One block stands at each end of a screw-driven slide. It joins rail, screw and machine bed.

- Datum: inner face x 0, middle y 0, bed z 0.
- Bed screws: x 15.75, y ±47; M6 from above or M8 from below.
- Rail, on the inner face: 6 mm dowels standing out 8 mm at y ±37, z 30, whose pitch may err by 0.4; M4x40 screws at y ±32.5, z 22.5 and y ±23, z 5.5, needing 12 mm in the rail.
- Screw: 12 mm up to the bearing, axis z 37.5. Bearing 22 x 11 from x 4; at the idle end it floats from x 4.5. An M24x1 ring clamps it at the drive end.
- A 28 mm collar turns outside the bearing, up to x 31.5. A pin and a key reach it from above at x 26.8 to 27.3, y 0 and 9.3.
- Motor bracket, on the outer face: 35.94 mm spigot, 1.5 long; M4 screws at y ±26.5, z 31 and 44.
- Limit switch: M2.5 at y ±51, z 47.
- Loads: 750 N along the screw, 3,000 N at a stall, 1,800 N down.
- 1,200 a year.

Both ends can share one piece if it has every feature, so I mill it from 6061-T6 with the bearing thread and the bracket's threads in each.

Thickness is 31.5 mm, which just covers the collar. A 36 mm recess, 10.5 deep, clears the collar and centres the bracket's spigot. Below it come the M24x1 thread and a 22.01 mm seat with its shoulder 4 mm from the inner face. A relief of 19 mm keeps that shoulder off the bearing's seals. The block is 58 mm high, which leaves 2.5 mm above the recess.

One dowel fits a round hole and locates the block. The other fits a slot 7 mm long that only clocks it, so an error in the rail's pitch can't jam it. Each foot has a 6.8 mm hole under an 11 mm counterbore, tapped M8 from below, so an M6 screw passes from above. Two 5.5 mm holes in the top reach the collar.

The part in FreeCAD (millimetres):

```python
"""End block. Inner face at x = 0, foot at z = 0. The same piece stands at both ends."""

import math
import FreeCAD as App
import Part
from FreeCAD import Vector

WIDTH = 108
AXIS_Z = 37.5
HOLE_Y = 47  # holes of the feet, 94 apart
LEAD_IN, SMALL_LEAD_IN = 0.5, 0.3
DRILL_POINT = 118
PITCH = {2.5: 0.45, 3: 0.5, 4: 0.7, 5: 0.8, 6: 1, 8: 1.25}
CORE = {2.5: 2.05, 3: 2.5, 4: 3.3, 5: 4.2, 6: 5, 8: 6.8}
CLEAR = {3: 3.4, 4: 4.5, 5: 5.5, 6: 6.6}
TRACK_Y = 37
TRACK_Z = 30
RAIL_SCREW = 4
UPPER_PORT = (32.5, 22.5)
LOWER_PORT = (23, 5.5)
RAIL_DOWEL, RAIL_DOWEL_L = 6, 16  # ISO 2338, in the ends of the tracks
DOWEL_SLIP = 0.02
DOWEL_ROOM, REAM_STOCK = 1, 0.2
DOWEL_SLOT_L = 7  # one dowel locates a block; the other only clocks it, in a slot that takes 0.5 of pitch error either way
BLOCK_T, BLOCK_H = 31.5, 58
FOOT_CBORE, FOOT_CBORE_DEPTH = 11, 18
FOOT_THREAD, FOOT_THREAD_L = 8, 18
RAIL_CBORE, RAIL_CBORE_DEPTH = 8, 4.2
BEARING_D, BEARING_W = 22, 11  # size 30/8, double-row angular contact, sealed: C 5.2 kN, C0 2.6 kN, 3,400 N of pure thrust either way
SEAT_D, SEAT_BACK = BEARING_D + 0.01, 27.5  # H7, a push fit for the standing ring, and its shoulder's depth
RECESS_D, RECESS_DEPTH = 36, 10.5  # for the collar and the flange's spigot
RELIEF_D, RELIEF_DEPTH = 19, 0.5  # keeps the shoulder off the seals and the inner ring
PASSAGE_D = 14
ACCESS_D, ACCESS_BACK, ACCESS_DEPTH = 5.5, 4.7, 10
GROOVE_Y, GROOVE_W, GROOVE_DEPTH = 37, 7.5, 6  # L-shaped grooves for an optional limit switch
GROOVE_Z, GROOVE_H, GROOVE_R = 40, 4.5, 2.1
SWITCH_HOLE, SWITCH_THREAD, SWITCH_THREAD_L = (51, 47), 2.5, 5
RETAINER_THREAD, RETAINER_PITCH = 24, 1  # ISO 261 fine
RETAINER_NOSE_L = 2
RETAINER_CORE = RETAINER_THREAD - RETAINER_PITCH
RETAINER_TAPPED = SEAT_BACK - BEARING_W - RETAINER_NOSE_L + 1.5 * RETAINER_PITCH
RETAINER_BORED = RETAINER_TAPPED + 1.5 * RETAINER_PITCH
COLLAR_SCREW_Y = 9.3
FLANGE_SCREW = 4
FLANGE_THREAD_L = 12
FLANGE_HOLE_Y, FLANGE_HOLE_Z = 26.5, 6.5
FLANGE_BACK_DRILL = BLOCK_T - FLANGE_THREAD_L - 3 * PITCH[FLANGE_SCREW]
RAIL_PORTS = [(side * y, z) for y, z in (UPPER_PORT, LOWER_PORT) for side in (1, -1)]
TRACKS = [(side * TRACK_Y, TRACK_Z) for side in (1, -1)]
FLANGE_HOLES = [(side * FLANGE_HOLE_Y, up * FLANGE_HOLE_Z) for up in (1, -1) for side in (1, -1)]


def tan(degrees):
    return math.tan(math.radians(degrees))


def point_length(d):
    """Length of a twist drill's point."""
    return d / 2 / tan(DRILL_POINT / 2)


def drill_depth(size, thread_l):
    """Full-diameter depth of the core hole under a blind thread."""
    return thread_l + 3 * PITCH[size]


def bore(*steps, mouth=0, point=False):
    """The room of a stepped hole going down from z = 0: steps of (diameter, depth), a chamfered mouth, a drill's point."""
    outline, top = [(0, 0)], 0
    for d, depth in steps:
        outline += [(d / 2 + mouth, 0), (d / 2, -mouth)] if mouth and not top else [(d / 2, -top)]
        outline.append((d / 2, -depth))
        top = depth
    outline.append((0, -top - point * point_length(steps[-1][0])))
    outline.append(outline[0])
    profile = Part.Face(Part.makePolygon([Vector(x, 0, z) for x, z in outline]))
    return profile.revolve(Vector(0, 0, 0), Vector(0, 0, 1), 360)


def blind_thread(size, length):
    return bore((size, length), (CORE[size], drill_depth(size, length)), point=True)


def dowel_hole(d, length):
    """Reamed for half a dowel, over a slightly deeper drilled hole."""
    reamed = length / 2 + DOWEL_ROOM
    return bore((d, reamed), (round(d) - REAM_STOCK, reamed + DOWEL_ROOM), mouth=LEAD_IN, point=True)


def facing(room, at, way):
    """The room moved to that point, with its z pointing out of the face."""
    place = App.Placement(Vector(*at), App.Rotation(Vector(0, 0, 1), Vector(*way)))
    return room.transformed(place.toMatrix())


def slot(x, length, width):
    """Outline of the dowel slot at that depth, long in y."""
    y, z = TRACKS[1]
    r = width / 2
    c = length / 2 - r
    a, b = Vector(x, y - c, z - r), Vector(x, y + c, z - r)
    d, e = Vector(x, y + c, z + r), Vector(x, y - c, z + r)
    return Part.Wire([
        Part.LineSegment(a, b).toShape(),
        Part.Arc(b, Vector(x, y + length / 2, z), d).toShape(),
        Part.LineSegment(d, e).toShape(),
        Part.Arc(e, Vector(x, y - length / 2, z), a).toShape(),
    ])


outward, inward = (1, 0, 0), (-1, 0, 0)
upward, downward = (0, 0, 1), (0, 0, -1)
block = Part.makeBox(BLOCK_T, WIDTH, BLOCK_H, Vector(0, -WIDTH / 2, 0))
rooms = []

# Collar recess, the retainer's thread, bearing seat, relief and the screw's passage
rooms.append(facing(bore((RECESS_D, RECESS_DEPTH), (RETAINER_THREAD, RETAINER_TAPPED), (RETAINER_CORE, RETAINER_BORED),
                         (RELIEF_D, SEAT_BACK + RELIEF_DEPTH), (PASSAGE_D, BLOCK_T), mouth=LEAD_IN),
                    (BLOCK_T, 0, AXIS_Z), outward))
rooms.append(facing(bore((SEAT_D, SEAT_BACK - RETAINER_BORED), mouth=SMALL_LEAD_IN),
                    (BLOCK_T - RETAINER_BORED, 0, AXIS_Z), outward))

# Rail screws and dowels
for y, z in RAIL_PORTS:
    rooms.append(facing(bore((RAIL_CBORE, RAIL_CBORE_DEPTH), (CLEAR[RAIL_SCREW], BLOCK_T)), (BLOCK_T, y, z), outward))
rooms.append(facing(dowel_hole(RAIL_DOWEL + DOWEL_SLIP, RAIL_DOWEL_L), (0, *TRACKS[0]), inward))
slot_depth = RAIL_DOWEL_L / 2 + DOWEL_ROOM
rooms.append(Part.Face(slot(0, DOWEL_SLOT_L, RAIL_DOWEL + DOWEL_SLIP)).extrude(Vector(slot_depth, 0, 0)))
rooms.append(Part.makeLoft([slot(0, DOWEL_SLOT_L + 2 * LEAD_IN, RAIL_DOWEL + DOWEL_SLIP + 2 * LEAD_IN),
                            slot(LEAD_IN, DOWEL_SLOT_L, RAIL_DOWEL + DOWEL_SLIP)], True, True))
rooms.append(facing(bore((RAIL_DOWEL - REAM_STOCK, slot_depth + DOWEL_ROOM), point=True), (0, *TRACKS[1]), inward))

# Flange threads: the upper pair is drilled through, the lower pair is blind
for y, z in FLANGE_HOLES:
    rooms.append(facing(blind_thread(FLANGE_SCREW, FLANGE_THREAD_L), (BLOCK_T, y, AXIS_Z + z), outward))
    if z > 0:
        rooms.append(facing(bore((CLEAR[FLANGE_SCREW], FLANGE_BACK_DRILL), mouth=SMALL_LEAD_IN, point=True),
                            (0, y, AXIS_Z + z), inward))

# Feet: an M6 screw from above or an M8 screw from below
for side in (1, -1):
    rooms.append(facing(bore((FOOT_CBORE, FOOT_CBORE_DEPTH), (CORE[FOOT_THREAD], BLOCK_H)),
                        (BLOCK_T / 2, side * HOLE_Y, BLOCK_H), upward))
    rooms.append(facing(bore((FOOT_THREAD, FOOT_THREAD_L)), (BLOCK_T / 2, side * HOLE_Y, 0), downward))

# Ways to the collar for a tommy bar and for the key of its clamp screw
for y in (0, COLLAR_SCREW_Y):
    rooms.append(facing(bore((ACCESS_D, ACCESS_DEPTH)), (BLOCK_T - ACCESS_BACK, y, BLOCK_H), upward))

# Limit switch grooves and their screw holes
corner = Vector(0, GROOVE_Y, GROOVE_Z)
groove = Part.makeBox(GROOVE_DEPTH, GROOVE_W, BLOCK_H, corner)
groove = groove.fuse(Part.makeBox(GROOVE_DEPTH, WIDTH / 2, GROOVE_H, corner)).removeSplitter()
middle = corner + Vector(GROOVE_DEPTH / 2, 0, 0)
groove = groove.makeFillet(GROOVE_R, [e for e in groove.Edges if (e.CenterOfMass - middle).Length < 1e-4])
rooms += [groove, groove.mirror(Vector(0, 0, 0), Vector(0, 1, 0))]
for side in (1, -1):
    rooms.append(facing(blind_thread(SWITCH_THREAD, SWITCH_THREAD_L),
                        (0, side * SWITCH_HOLE[0], SWITCH_HOLE[1]), inward))

for room in rooms:
    block = block.cut(room)

result = block.removeSplitter()
Part.show(result)
```
